Cover the back of the truck's tower, above the fork. Datum: floor on the centreline; x across, z up.

The tower's two side plates are 12.7 mm thick, with rear edges in one plane. They carry M4 threads at x = ±108, at heights of 230, 440, 650, 860 and 1,070 mm. The side covers' flanges lie over your part from x = ±99 outward and share those screws. The tower's top plate begins at z = 1,113.6.

Inside, screw heads on the lift pass 1.7 mm in front of that plane as the fork moves. A switch on the fork comes through the opening below and rises to z = 192.

A 40 mm fan blows into the tower low down at the side. Its warm air should leave through your part, near the top, and fingers must stay out. The welded frame can stray by about 1 mm. 300 a year.

With only 1.7 mm to the moving screw heads, nothing may stand inward, so this is a flat sheet without folded edges. The side covers' flanges clamp its long edges and stiffen them.

I use 1.9 mm DC01, laser cut and powder coated. It is 234.6 mm wide and reaches 3 mm past the tower's sides. It starts at z = 210, which is 18 mm above the switch at its highest, and ends 1.2 mm below the top plate to allow for the weldment.

The ten screw holes are 6.5 mm, so the panel floats 1.25 mm each way on its M4 screws.

The warm air leaves by twelve slots, 60 × 4 mm, in two columns about z = 1,030. Together they open about 2,800 mm², more than the whole face of a 40 mm fan, so they hardly hold the air back. At 4 mm wide they keep fingers out. They are cut in the same pass as the outline.

CAD program (build123d, mm):

```python
"""Rear panel. It lies under the side panels' flanges; the fan's air leaves by its slots.

It is drawn lying flat: y is the height above the floor, and z points to the rear from the tower's edges.
"""

from build123d import *

SIDES = (1, -1)
SKIN = 1.9
QUARTER = 6.35
HALF_INCH = 12.7
TOP_Z = 1120
FRAME_GAP = 1.2  # between the panel and the tower's top plate
COVER_HOLE = 6.5
REAR_SCREWS_Z = range(230, 1071, 210)
TOWER_X = 101.6
TOWER_OUT, TOWER_MID = TOWER_X + HALF_INCH, TOWER_X + HALF_INCH / 2
TOWER_TOP = TOP_Z - QUARTER


def symmetric(*half):
    """An outline from its right half."""
    return [*half, *[(-u, v) for u, v in reversed(half)]]


with BuildPart() as panel:
    with BuildSketch():
        Polygon(*symmetric((TOWER_OUT + 3, 210), (TOWER_OUT + 3, TOWER_TOP - FRAME_GAP)), align=None)
        with Locations(*[(s * TOWER_MID, z) for s in SIDES for z in REAR_SCREWS_Z]):
            Circle(COVER_HOLE / 2, mode=Mode.SUBTRACT)
        with Locations((0, 1030)), GridLocations(74, 12, 2, 6):
            SlotOverall(60, 4, mode=Mode.SUBTRACT)
    extrude(amount=SKIN)

result = panel.part
```
